A sliding machine column carries its own oiling. One metering valve on it sends shots of slideway oil, at up to 20 bar, to the front way. Design the line between them; 30 are needed a year.

Datum: the cutter's axis at floor level, x forward, z up, in mm.
- Start: valve socket, mouth at (-842, 330, 990), facing -x.
- End: elbow socket, mouth at (-582, -402, 735), facing -x.
- Both take tube of 6 outside, 8 deep, sealed by nut and olive.
- The column's back is flat at x = -860. Its side lies at y = 320; below z = 790 its foot reaches y = ±390.
- Clamps on the back have 6 mm grooves, 12 off the wall: an upright one at y = 250, z = 860, and level ones at z = 790, y = 150 and -270.
- Both ends ride on the column. The air is oily.

Both ends move together, so the line needn't flex and can be rigid tube. I take copper, 6 x 1. At 20 bar its hoop stress is 2 x 4 / (2 x 1) = 4 MPa, and it bends cold.

From the valve it runs 38 mm back past the column's edge, steps in to y = 250, and drops to z = 790. There it crosses the back to y = -402, drops 55 mm, and runs 298 mm forward along the foot into the elbow. Its axis stays 12 mm off the back and off the foot's side, in line with the clamps' grooves.

All five bends are square, with a centre-line radius of 12, so one bending tool makes them. The shortest leg still leaves 18 mm straight outside the valve's socket for nut and olive. The cut length is about 1,297 mm.

The part in CadQuery (millimetres):

```python
"""Front way pipe."""

import cadquery as cq


def middle(span):
    return (span[0] + span[1]) / 2


FOOT_X = (-860, -260)
FOOT_W = 780
COLUMN_W = 640
DISTRIBUTOR_X, DISTRIBUTOR_Z, DISTRIBUTOR_PITCH = -800, 1000, 20
WAY_PORT_Z = 735
PIPE_D, PIPE_WALL, PIPE_R, PIPE_OFF = 6, 1, 12, 12  # copper tube: its bends, and its axis off the column
PIPE_SOCKET, ELBOW_REACH, METER_REACH = 8, 22, 42
PIPE_LANES = (250, 260, 270)
CROSSING_Z = 790


def bent_rod(d, line, r, bore=0):
    """Round bar or tube, bent to a centre-line radius r."""
    path = cq.Wire.makePolygon([cq.Vector(*p) for p in line]).fillet(r)
    end = cq.Plane(origin=line[0], normal=cq.Vector(*line[1]) - cq.Vector(*line[0]))
    profile = cq.Workplane(end).circle(d / 2)
    if bore:
        profile = profile.circle(bore / 2)
    return profile.sweep(cq.Workplane(obj=path))


def oil_line(valve, lane, crossing):
    """Corners of a pipe from a metering valve to the front way's elbow. It follows its lane down the column's back,
    and crosses over there at a height."""
    start = (
        DISTRIBUTOR_X - METER_REACH + PIPE_SOCKET,
        COLUMN_W / 2 + 10,
        DISTRIBUTOR_Z + (valve - 2.5) * DISTRIBUTOR_PITCH,
    )
    end = (middle(FOOT_X) - ELBOW_REACH + PIPE_SOCKET, -FOOT_W / 2 - PIPE_OFF, WAY_PORT_Z)
    back, y = FOOT_X[0] - PIPE_OFF, PIPE_LANES[lane]
    return [
        start,
        (back, start[1], start[2]),
        (back, y, start[2]),
        (back, y, crossing),
        (back, end[1], crossing),
        (back, end[1], end[2]),
        end,
    ]


result = bent_rod(PIPE_D, oil_line(2, 0, CROSSING_Z), PIPE_R, bore=PIPE_D - 2 * PIPE_WALL)
```
